- Job: a coloured cover for the front of a toy robot's left shoulder ball, which is white.
- Datum: the ball's centre; x away from the body, y backwards, z up.
- The arm's ball has a radius of 12.55 mm in front and 13.8 mm behind y 0. The cap should carry the rear radius on.
- The ball is cut flat at x -8.7. The body's bearing ring runs 0.15 mm beyond that flat, and the arm swings 18° each way.
- The ball is hollow, with a 1.5 mm wall. A hole, 3.1 mm across, goes through the wall in front, along y at x -3, z 0.
- The arm's own skin grows out of the ball on the outer side, along a line from about x 3 at the bottom to x 12 at the top. The cap must end there with a fine, even gap.
- Children pick at it, and it must stay on for good.
- 100,000 a year.

The step between the two radii is 1.25 mm, so the cap is a shell 1.2 mm thick with an outer radius of 13.8 mm, and it lies flush with the ball behind. ABS suits, because it can be coloured right through and glues well to an ABS arm.

A 3 mm peg inside enters the hole. It sets the position and gives the glue a place out of sight. But it grips only a 1.5 mm wall, on about 15 mm², which is too little against picking fingers. So the face of the ball under the cap, over 400 mm² even without the plate's hollow, is glued as well. The shell is open toward the body and ends at the ball's flat, so it stays clear of the bearing ring through the whole swing.

The outer edge is cut along the arm's skin with 0.15 mm to spare, which gives an even line. A flat facet with sloping sides stands on the front, its face 0.2 mm beyond the sphere's foremost point, so that the cap reads as a plate. If this plate were solid, the wall behind its face would grow from about 2 mm to over 4 mm toward the body, and the face would sink. So the plate is hollowed from behind to a wall of 1.2 mm, with its end toward the body kept closed. For the same reason the peg has a 1.6 mm hole up its middle, which leaves it a wall of 0.7 mm. The piece has no undercut and comes out of a simple two-part mould along y.

The model, in CadQuery:

```python
"""Left shoulder cap, drawn in its place on the robot: the ball's centre lies at x 42.5, y 0, z 127.5."""

import math
import cadquery as cq

SKIN_DRAFT = 1.5
DRAFT = 0.7
ARM = ((97, 50, 75.5, 12.5, 12.5, 0.6), (102, 48, 76.5, 14.5, 14.5, 0.6), (110, 46.5, 77, 15.5, 15.5, 0.6), (119, 44, 73.5, 13.5, 14, 0.58),
       (127, 43, 66.5, 9.5, 11, 0.56), (132, 43, 58.5, 6, 7.5, 0.55), (134.5, 45, 51, 2.5, 3, 0.55))
SHOULDER_Z, BALL_X, BALL_R, BALL_FLAT, CAP_T = 127.5, 42.5, 13.8, 33.8, 1.2
CAP_PEG = (39.5, SHOULDER_Z)
CAP_PLATE = ((28, 118), (42, 120.5), (42, 134), (28, 137))


def stations(rows, grow):
    """Rows at even steps on curves that never overshoot the given ones, moved out by grow; the last figure is how far the skin looks up."""
    steps = [math.hypot(b[0] - a[0], max(abs(v - u) for u, v in zip(a[1:5], b[1:5]))) for a, b in zip(rows, rows[1:])]
    rates = [[(v - u) / h for u, v in zip(a, b)] for a, b, h in zip(rows, rows[1:], steps)]
    slopes = [rates[0], *([2 * p * q / (p + q) if p * q > 0 else 0 for p, q in zip(a, b)] for a, b in zip(rates, rates[1:])), rates[-1]]

    def row(s):
        k = 0
        while k < len(steps) - 1 and s > steps[k]:
            s, k = s - steps[k], k + 1
        t, h = s / steps[k], steps[k]
        return [(1 + 2 * t) * (1 - t) ** 2 * a + t * (1 - t) ** 2 * h * p + t * t * (3 - 2 * t) * b + t * t * (t - 1) * h * q
                for a, b, p, q in zip(rows[k], rows[k + 1], slopes[k], slopes[k + 1])]

    count, out = len(rows) + 4, []
    for i in range(count):
        s = i * sum(steps) / (count - 1)
        here, below, above = row(s), row(max(s - 2, 0)), row(min(s + 2, sum(steps)))
        flare = [way * (b - a) / (above[0] - below[0]) for way, a, b in zip((-1, 1, 1, 1), below[1:5], above[1:5])]
        up = -math.sin(math.atan(sum(flare) / 4))
        sizes = [v + way * grow * (f * up + math.hypot(1, f)) for way, v, f in zip((-1, 1, 1, 1), here[1:5], flare)]
        out.append((here[0] + grow * up, *sizes, here[5], up))
    return out


def section(h, a0, a1, depth, full, up, tilt):
    """Half an outline at height h, from a0 to a1 on the parting and depth off it. It leans in by the draft."""
    middle, reach, lean = (a0 + a1) / 2, (a1 - a0) / 2, abs(depth) * math.tan(math.radians(SKIN_DRAFT))
    narrow, corner = lean * math.sqrt(1 - up * up), 0.5 + 0.375 * full

    def point(a, d):
        return cq.Vector(middle + a * (reach - narrow * d), d * depth, h - tilt * lean * d)

    points = [point(1, 0), point(corner, corner), point(0, 1), point(-corner, corner), point(-1, 0)]
    ways = [cq.Vector(-narrow, way * depth, -way * tilt * lean) * (1.5 * full) for way in (1, -1)]
    return cq.Edge.makeSpline(points, tangents=ways, parameters=list(range(5)), scale=False)


def front_half(rows, grow=0.0):
    """The front half of a smooth body along z, cut at the parting y = 0.
    Rows: z, from x, to x, depth toward -y, depth toward +y, fullness (0.55 an ellipse, 0.9 nearly square)."""
    wires, laid = [], stations(rows, grow)
    for k, (h, a0, a1, front, _, full, up) in enumerate(laid):
        tilt = -1 if k == 0 else 1 if k == len(laid) - 1 else up
        arc = section(h, a0, a1, -front, full, up, tilt)
        wires.append(cq.Wire.assembleEdges([arc, cq.Edge.makeLine(arc.endPoint(), arc.startPoint())]))
    return cq.Solid.makeLoft(wires)


def front_block(x, draft):
    """All that lies in front of the parting and outward of x, with draft on its sides."""
    return cq.Workplane("XZ").moveTo(x, 100).rect(70 - x, 50, centered=False).extrude(20, taper=draft)


def ball(radius, grow=0.0):
    """The front half of the shoulder ball, flat toward the torso."""
    plane = cq.Plane(origin=(BALL_X, 0, SHOULDER_Z), xDir=(0, 1, 0), normal=(1, 0, 0))
    return cq.Workplane(plane).sphere(radius + grow).intersect(front_block(BALL_FLAT - grow, DRAFT))


def cap_plate(inset=0.0):
    """The plate on the cap's front; with an inset, the hollow behind it, closed toward the body."""
    outline = cq.Workplane("XZ", origin=(0, -7, 0)).polyline(CAP_PLATE).close()
    if inset:
        outline = outline.offset2D(-inset / math.cos(math.radians(25)))
    plate = outline.extrude(BALL_R + 0.2 - inset - 7, taper=25)
    return plate.intersect(front_block(BALL_FLAT + 0.1 + inset, 2))


def make_shoulder_cap():
    peg_base = cq.Vector(CAP_PEG[0], -10, CAP_PEG[1])
    core = cq.Solid.makeCone(0.8, 0.8 - 6 * math.tan(math.radians(DRAFT)), 6, peg_base, cq.Vector(0, -1, 0))
    hollow_peg = cq.Workplane("XZ", origin=peg_base).circle(1.5).extrude(5).cut(core)  # cored, so that the front doesn't sink
    hollow = ball(BALL_R - CAP_T - 1, 1).union(cap_plate(CAP_T)).cut(hollow_peg)
    return ball(BALL_R).union(cap_plate()).cut(hollow).cut(front_half(ARM, 0.15))


result = make_shoulder_cap()
```
